An ultrasonic sensor looks left and right on top of a micro servo, and this part holds it there. Datum: the pan axis at the top of the servo's horn, with the sensor facing forward.

- Horn: two arms along the sensor's width, with M2 screws 11 mm either side of the axis; a central M2 screw goes into the servo's output.
- Sensor: board 45 x 20 mm, centred 21 mm up, on M1.6 screws 40 x 16 mm apart. Its back stands on 3 mm spacers, 13.3 mm ahead of the axis. A four-way plug, 10.2 x 2.5 mm, leaves backward 8.3 mm below the board's centre.
- Room: a circuit board begins 33.5 mm behind the axis, and the head swings 90 degrees each way.

It must survive a 20 N push on the sensor from the front. Pupils should see the wiring behind it. 3,000 a year.

One strip, laser-cut and bent hot, gives both the foot on the horn and the upright behind the sensor. Clear acrylic leaves the wiring in view.

The sheet is 3 mm thick, with a 3 mm inside radius at the bend. The foot is 32 mm wide. The upright widens to 47 mm from 9 mm up, to take the sensor's four screws in 2.2 mm holes. A 13 x 5 mm window lets the plug through. The furthest corner swings at under 26 mm, well inside the room.

The push bends the foot hardest at its line of three 2.4 mm holes: 20 x 21 = 420 N mm on 37 mm³ is 11 MPa, which acrylic takes. The central screw holds the foot down against the push. The outer two carry the turning torque.

CAD program (CadQuery, mm):

```python
"""Sensor bracket. One sheet of acrylic, bent hot: a foot on the horn, and an upright behind the sensor."""

import cadquery as cq

M2_CLEAR = 2.4
HORN_PITCH = 22
ACRYLIC, BEND_R = 3, 3
FOOT_W, FOOT_BACK, FOOT_CORNER = 32, 6, 4
UPRIGHT_Y, UPRIGHT_W = -7.3, 47
UPRIGHT_FROM, UPRIGHT_TOP, UPRIGHT_CORNER, PLUG_WINDOW = 9, 33, 2, (13, 5)
SONAR_HOLES = (40, 16)
SONAR_CLEAR = 2.2
SONAR_Z = 21
SONAR_PIN_DROP = 8.3

front = UPRIGHT_Y - ACRYLIC
bracket = (
    cq.Workplane("YZ")
    .polyline([(FOOT_BACK, 0), (FOOT_BACK, ACRYLIC), (UPRIGHT_Y, ACRYLIC), (UPRIGHT_Y, UPRIGHT_TOP), (front, UPRIGHT_TOP), (front, 0)])
    .close()
    .extrude(UPRIGHT_W / 2, both=True)
    .edges(cq.selectors.NearestToPointSelector((0, UPRIGHT_Y, ACRYLIC)))
    .fillet(BEND_R)
    .edges(cq.selectors.NearestToPointSelector((0, front, 0)))
    .fillet(BEND_R + ACRYLIC)
)

foot = cq.Workplane("XZ").rect(FOOT_W, UPRIGHT_TOP).extrude(FOOT_W, both=True)
face = (
    cq.Workplane("XZ", origin=(0, 0, (UPRIGHT_FROM + UPRIGHT_TOP) / 2))
    .rect(UPRIGHT_W, UPRIGHT_TOP - UPRIGHT_FROM)
    .extrude(FOOT_W, both=True)
    .union(foot)
    .edges("|Y and (not <Z)")
    .fillet(UPRIGHT_CORNER)
)
sonar_holes = (
    cq.Workplane("XZ", origin=(0, 0, SONAR_Z))
    .rarray(*SONAR_HOLES, 2, 2)
    .circle(SONAR_CLEAR / 2)  # the HC-SR04's holes, 40 apart
    .extrude(FOOT_W, both=True)
)
plug_window = (
    cq.Workplane("XZ", origin=(0, 0, SONAR_Z - SONAR_PIN_DROP))
    .rect(*PLUG_WINDOW)
    .extrude(FOOT_W, both=True)
    .edges("|Y")
    .fillet(1)
)
bracket = bracket.intersect(face).cut(sonar_holes).cut(plug_window)
bracket = bracket.faces(">Y").edges("|Z").fillet(FOOT_CORNER)

# the middle screw clamps foot and horn onto the spline, and takes a bump; the outer two carry only the torque
horn_holes = cq.Workplane("XY").rarray(HORN_PITCH / 2, 1, 3, 1).circle(M2_CLEAR / 2).extrude(ACRYLIC)

result = bracket.cut(horn_holes)
```
